Design the driven end of a robot vacuum's brush. The brush's core is 22 mm in diameter, with an 8 mm square bore and six lengthwise slots, open at the end, whose rubber and bristle strips must not creep out. A gear with a 7.2 mm square socket, 9.1 mm deep, begins 2.7 mm beyond the core's end and turns it at 1,200 rpm, with up to 0.35 N m in a jam. To clean the brush, its owner shifts it 5 mm endways and lifts it out, many times in the product's life; 60,000 a year.

Three jobs meet here: hold the core, close its slots and take the drive. One acetal moulding does all three, and acetal slides in and out of the socket with little wear.

A square plug, 8.04 mm across and 7 mm long, presses into the core and carries the torque by its shape. The flange is 26 mm across, so it covers the ends of all six slots; at 2 mm thick it stays 0.7 mm clear of the gear.

The driving end is 6.85 mm square, which leaves about 0.18 mm a side to find the socket by feel. It enters by 4.5 mm, less than the 5 mm by which the brush can shift, so it comes free.

A 4 mm square hollow from the core's side keeps the walls at 1.5 to 2 mm and avoids sink marks. In a jam the hollow end sees 350 / (2 × 28.6 × 1.5) = 4 MPa in shear.

The model, in FreeCAD:

```python
"""Roller drive cap."""

import math
import FreeCAD as App
import Part
from FreeCAD import Vector

DRAFT = 0.6
TIGHT = 0.04
CORE_D = 22


def centred(w, h, r, z):
    x, y = w / 2 - r, h / 2 - r
    up = Vector(0, 0, 1)
    return Part.Wire([
        Part.makeLine(Vector(w / 2, -y, z), Vector(w / 2, y, z)),
        Part.makeCircle(r, Vector(x, y, z), up, 0, 90),
        Part.makeLine(Vector(x, h / 2, z), Vector(-x, h / 2, z)),
        Part.makeCircle(r, Vector(-x, y, z), up, 90, 180),
        Part.makeLine(Vector(-w / 2, y, z), Vector(-w / 2, -y, z)),
        Part.makeCircle(r, Vector(-x, -y, z), up, 180, 270),
        Part.makeLine(Vector(-x, -h / 2, z), Vector(x, -h / 2, z)),
        Part.makeCircle(r, Vector(x, -y, z), up, 270, 360),
    ])


def prism(w, h, r, start, end, lean=DRAFT):
    """A rounded rectangle extruded from start to end, its sides leaning in by lean."""
    base = centred(w, h, r, start)
    if not lean:
        return Part.Face(base).extrude(Vector(0, 0, end - start))
    inset = abs(end - start) * math.tan(math.radians(lean))
    top = centred(w - 2 * inset, h - 2 * inset, r - inset, end)
    return Part.makeLoft([base, top], True, True)


def roller_cap():
    """A flange with a square plug for the core."""
    flange = Part.makeCylinder((CORE_D + 4) / 2, 2)
    plug = prism(8 + TIGHT, 8 + TIGHT, 0.6, 0, -7, 0)
    return flange.fuse(plug)


part = roller_cap()
part = part.fuse(prism(6.85, 6.85, 0.8, 2, 7.2, 0)).removeSplitter()
part = part.cut(prism(4, 4, 0.6, -7, 5.2))

result = part.removeSplitter()
Part.show(result)
```
